Job: sweep loosened sand and litter up a steel ramp. Four of these sit round a rotor turning at 250 rpm, so we need 80 a year.

From the rotor's axis the ramp is 148 mm away, and the side plates stand 260 mm either side of the middle. A bearing at each end fills the space within 65 mm of the axis, from the side plate inward to 224 mm from the middle.

Each sweeper is held between a steel bar, 20 to 50 mm from the axis, and a clamp strip. Both are 430 mm long. Six M6 screws pass through at 37 mm radius, 70 mm apart.

The drive can put 280 N on the tips. Stones and bottles up to 75 mm thick must get under without stalling the rotor or breaking anything. Expect salt, sun and abrasion.

A rigid blade would jam on the first bottle, so the sweeper has to give way. I cut it from 10 mm plain natural rubber sheet, which folds back and returns; belting with fabric plies is too stiff to fold in the 23 mm that a 75 mm bottle leaves below the bar. Water-jet cutting suits a flat shape with slits and needs no tool; a laser would char rubber this thick.

The tip is at 143 mm radius, 5 mm off the ramp: close enough to move sand without rubbing steel. From the bar's edge at 50 mm out to the tip, 93 mm of rubber is free to bend.

The outer part is 510 mm wide, 5 mm short of each side plate. Below 70 mm radius it narrows to 430, which clears the bearings and matches the bar. Eleven slits, 5 mm wide and 43 deep, split the edge into twelve fingers, so a small stone lifts one or two of them and the rest keep sweeping. The slits end 48 mm above the ramp: anything thicker, up to the 75 mm, meets uncut rubber and folds back much of the sweeper for that pass. Whether the drive's 280 N can do that without stalling is still open: before cutting the batch, run one set over a fixed 75 mm block. If it stalls, lengthen the slits to 73 mm radius, all but the outermost two, which would leave the end fingers hanging by 3 mm of rubber. The screw holes are 7.5 mm.

The part in build123d (millimetres):

```python
"""Comb."""

from build123d import *

RAMP_HALF = 260
ROTOR_R = 143
ROTOR_HALF = 215
COMB_T = 10
COMB_ROOT = 20
COMB_WIDE = 70
COMB_SLIT = 100
FINGERS = 12
COMB_SCREWS = [(70 * (k - 2.5), 37) for k in range(6)]


def plate(outline, t, holes=(), corner=3):
    """A flat piece with rounded corners; holes: (places, diameter)."""
    with BuildPart() as piece:
        with BuildSketch() as face:
            Polygon(*outline, align=None)
            if corner:
                fillet(face.vertices(), corner)
            for places, d in holes:
                with Locations(*places):
                    Circle(d / 2, mode=Mode.SUBTRACT)
        extrude(amount=t, dir=(0, 0, 1))
    return piece.part


half = RAMP_HALF - 5
edge = [(ROTOR_HALF, COMB_ROOT + 2), (ROTOR_HALF, COMB_WIDE), (half, COMB_WIDE), (half, ROTOR_R)]
with BuildPart() as comb:
    add(plate([*edge, *[(-x, r) for x, r in edge[::-1]]], COMB_T, [(COMB_SCREWS, 7.5)]))
    with BuildSketch(), Locations((0, ROTOR_R)), GridLocations(2 * half / FINGERS, 0, FINGERS - 1, 1):
        SlotOverall(2 * (ROTOR_R - COMB_SLIT), 5, rotation=90)
    extrude(amount=COMB_T, mode=Mode.SUBTRACT)

result = comb.part
```
